This part roofs the joint between two busbar trunking lengths and keeps water off live metal. Sizes are in mm from the joint's middle, at a nominal 200 gap between housings.

- The gap may be 196 to 204.
- Housings and the joint's side covers: 130 wide, with top faces level.
- M6 threads in one housing: at 125 along and 33.5 to one side, and at 142 along and 33.5 to the other. The second housing has the same pattern, turned half round.
- The M6 screws have captive washers, 18 across. Under each, a sealing washer with a 10.7 bore, 16 across, is glued to the cover round the slot.
- Steel rings at the threads hold the cover 2.5 above the housings and earth it. A sponge gasket fills that height round an opening 164 x 100.
- Rivet heads, 2 high, stand at 109 along and 33.5 either side.
- The joint inside stays 2.5 below the housings' top faces.
- IP55, indoors, overhead; removable with a tool.
- 400 a year.

The cover has to seal on two housings whose distance varies. It is 1.5 mm galvanised steel, punched and embossed on a turret press, folded and powder coated, so a few hundred a year need no press tool of their own.

At 320 mm long it reaches 60 mm over each housing and 18 mm past the outer threads. The screw slots are 10.5 x 7 mm. They let each M6 screw sit 2.25 mm either way, and 2 mm is needed. There are four, one to each thread. Two more, at x = 125, y = -33.5 and x = 142, y = 33.5, would match the threads of a length hung upside down, whose conductors lie in reverse order, and only sponge would stand in the screws' way. Without them, each of that length's threads lies 17 mm from the middle of the nearest slot, so the cover can't be screwed to it. The bottom cover's designer is asked to leave out the slots at the same two places, or that cover would still fit such a length from below.

The long edges are folded down as lips, 14 mm deep. They end 10 mm below the housings' top faces, so water drips off outside the seam. The inside width is 133 mm, which leaves 1.5 mm over each side cover.

The middle has no gasket beneath it. A panel raised by 3 mm, with 45 degree walls, stiffens it there. The panel's foot is 164 x 100 mm, the same as the gasket's opening, so the sponge bears on flat sheet all round.

CAD program (CadQuery, mm):

```python
"""Top cover. x and y run from the joint's middle; z = 0 is the sheet's underside, 2.5 above the housings' top faces."""

import cadquery as cq

SHEET, BEND_R = 1.5, 1.5
END_X = 370
ROW_Y = 33.5
OUTER_NUT_X, INNER_NUT_X = 345, 328  # staggered to keep the covers off a length that is upside down
SCREW_HOLE = 7
SCREW_SLOT = 10.5
JOINT_GAP = 200
COVER_L, COVER_W, COVER_LIP = 320, 136, 14  # 1.5 of play over each side cover
EMBOSS_L, EMBOSS_W, EMBOSS_R, EMBOSS_H = 158, 94, 12, 3
JOINT_X = END_X + JOINT_GAP / 2
BOTH = (1, -1)


def cover_screws(up):
    """From the joint's middle; up is 1 for the top cover and -1 for the bottom one."""
    return [(JOINT_X - OUTER_NUT_X, up * ROW_Y), (JOINT_X - INNER_NUT_X, -up * ROW_Y)]


def cover_holes(up):
    """This length's screws and the next length's; any more would fit a length that is upside down."""
    return [(e * x, e * y) for x, y in cover_screws(up) for e in BOTH]


def bent_block(width, height, r):
    """Block along the run, standing on the lips' edge, with its two upper edges rounded."""
    return (
        cq.Workplane("XY", origin=(0, 0, SHEET - COVER_LIP))
        .box(COVER_L, width, height, centered=(True, True, False))
        .edges("|X and >Z")
        .fillet(r)
    )


def emboss(z):
    """Raised panel over the live pack."""
    outline = (
        cq.Sketch()
        .rect(EMBOSS_L + 2 * EMBOSS_H, EMBOSS_W + 2 * EMBOSS_H)
        .vertices()
        .fillet(EMBOSS_R + EMBOSS_H)
    )
    return cq.Workplane("XY", origin=(0, 0, z)).placeSketch(outline).extrude(EMBOSS_H, taper=45)


up = 1

# the slots let a cover float along the run
slots = (
    cq.Workplane("XY")
    .pushPoints(cover_holes(up))
    .slot2D(SCREW_SLOT, SCREW_HOLE)
    .extrude(SHEET)
)

result = (
    bent_block(COVER_W, COVER_LIP, BEND_R + SHEET)
    .cut(bent_block(COVER_W - 2 * SHEET, COVER_LIP - SHEET, BEND_R))
    .union(emboss(SHEET))
    .cut(emboss(0))
    .cut(slots)
)
```
